A carriage runs on two bridge rails and carries a vertical ram. This part joins guide blocks, drive and ram housing. Datum: ram axis, x along travel, in mm.

- Six blocks below, at x -274, -89 and 96, y ±250, are screwed from above with four M10 each, on 62 x 82.
- The housing's base lies flat on top: M10 at x ±157, y ±92.5 and ±277.5; 8 mm dowels at (-157, -30) and (157, 30).
- A 220 x 130 flange, centred, and a bracket reaching y = -130 pass through at assembly.
- A 66 mm pinion drops through at (-298, -137); its mount has M10 at ±44, ±100 from there.
- M12 x 1 switches: (-345, 192), (-315, 192), (-200, 192). Oiler: (-209, -149).
- M5 from above: a cable clip at (-272, 100), the drive motor's earth wire at (-240, 25).
- Load: 11 kN down, 10 kN m tipping in a hard stop.
- 40 a year.

One flat plate can do all of this, so I mill it from 20 mm 6061. That thickness gives M10 two diameters of thread and still lets the block screws' heads sink 11 mm, below the face on which the housing sits.

The outline, 534 x 610 mm, covers all six blocks and runs out to the left for the pinion. The window is 232 x 228 mm: 6 mm each side of the flange, and 8 mm in front of the bracket. The pinion gets an 80 mm hole, which leaves 7 mm all round for setting its mesh.

In a hard stop the housing's screws see 10 / 0.314 = 32 kN on one row of four, 8 kN each. The dowel holes are reamed together with the housing's base, so the two plates stay a pair. Two small M5 threads are added on top.

The model, in CadQuery:

```python
"""Saddle."""

import cadquery as cq

ALU = 20
CLEARANCE = {5: 5.5, 6: 6.6, 8: 9, 10: 11, 12: 13.5, 16: 17.5, 20: 22}
COUNTERBORE = {6: (11, 7), 8: (15, 9), 10: (18, 11)}


def row(count, pitch, middle=0):
    return [middle + (k - (count - 1) / 2) * pitch for k in range(count)]


def grid(xs, ys):
    return [(x, y) for x in xs for y in ys]


def corners(wide, deep, x=0, y=0):
    return grid(row(2, wide, x), row(2, deep, y))


BLOCK35_HOLES = corners(62, 82)
X_RACK = dict(module=3, high=29, hole=9, lengths=5, teeth=106, screws=8)
Y_RACK = dict(module=3, high=29, hole=9, lengths=3, teeth=84, screws=6)
SMALL_TEETH = 20
SMALL_MODULE = X_RACK["module"]
SMALL_R = SMALL_MODULE * SMALL_TEETH / 2


def pitch_line(rack):
    return rack["high"] - rack["module"]


FELT_D = 30
FELT_PRESS = 0.2
GIRDER_Y = 250
Y_SWITCH_Y = 192
Y_SWITCHES = (-345, -315, -200)
SADDLE_LEFT, BASE_W, SADDLE_D, SMALL_R_CORNER = -356, 356, 610, 3
SADDLE_W, SADDLE_X = BASE_W / 2 - SADDLE_LEFT, (BASE_W / 2 + SADDLE_LEFT) / 2
Y_BLOCKS = grid(row(3, 185, SADDLE_X), row(2, 2 * GIRDER_Y))
SADDLE_BLOCK_SCREWS = [(x + along, y + across) for x, y in Y_BLOCKS for along, across in BLOCK35_HOLES]
SADDLE_WINDOW = (0, -24, 232, 228)
WINDOW_R = 10
BASE_SCREWS, BASE_DOWELS = grid(row(2, 314), row(4, 185)), [(-157, -30), (157, 30)]
Y_PINION_AT = (-298, -137)
PINION_HOLE_D = 80
Y_RACK_BACK = Y_PINION_AT[1] - SMALL_R - pitch_line(Y_RACK)
SADDLE_CLIP, SADDLE_EARTH, SADDLE_OILER = (-272, 100), (-240, 25), (-209, Y_RACK_BACK + Y_RACK["high"] + FELT_D / 2 - FELT_PRESS)
SADDLE_FINE_HOLES = grid(Y_SWITCHES, [Y_SWITCH_Y]) + [SADDLE_OILER]
Y_PLATE_SCREWS = corners(88, 200)
SADDLE_PLATE_SCREWS = [(Y_PINION_AT[0] + x, Y_PINION_AT[1] + y) for x, y in Y_PLATE_SCREWS]


def window(x, y, wide, deep, radius):
    return cq.Workplane("XY").center(x, y).rect(wide, deep).extrude(ALU).edges("|Z").fillet(radius)


def make_saddle():
    return (
        cq.Workplane("XY")
        .center(SADDLE_X, 0)
        .rect(SADDLE_W, SADDLE_D)
        .extrude(ALU)
        .edges("|Z")
        .fillet(SMALL_R_CORNER)
        .cut(window(*SADDLE_WINDOW, WINDOW_R))
        .faces(">Z")
        .workplane(origin=(0, 0, ALU))
        .tag("top")
        .pushPoints([Y_PINION_AT])
        .hole(PINION_HOLE_D)
        .workplaneFromTagged("top")
        .pushPoints(SADDLE_BLOCK_SCREWS)
        .cboreHole(CLEARANCE[10], *COUNTERBORE[10])
        .workplaneFromTagged("top")
        .pushPoints(BASE_SCREWS + SADDLE_PLATE_SCREWS)
        .hole(10)
        .workplaneFromTagged("top")
        .pushPoints(SADDLE_FINE_HOLES)
        .hole(12)  # M12 x 1
        .workplaneFromTagged("top")
        .pushPoints([SADDLE_CLIP, SADDLE_EARTH])
        .hole(5)
        .workplaneFromTagged("top")
        .pushPoints(BASE_DOWELS)
        .hole(8)
    )


result = make_saddle()
```
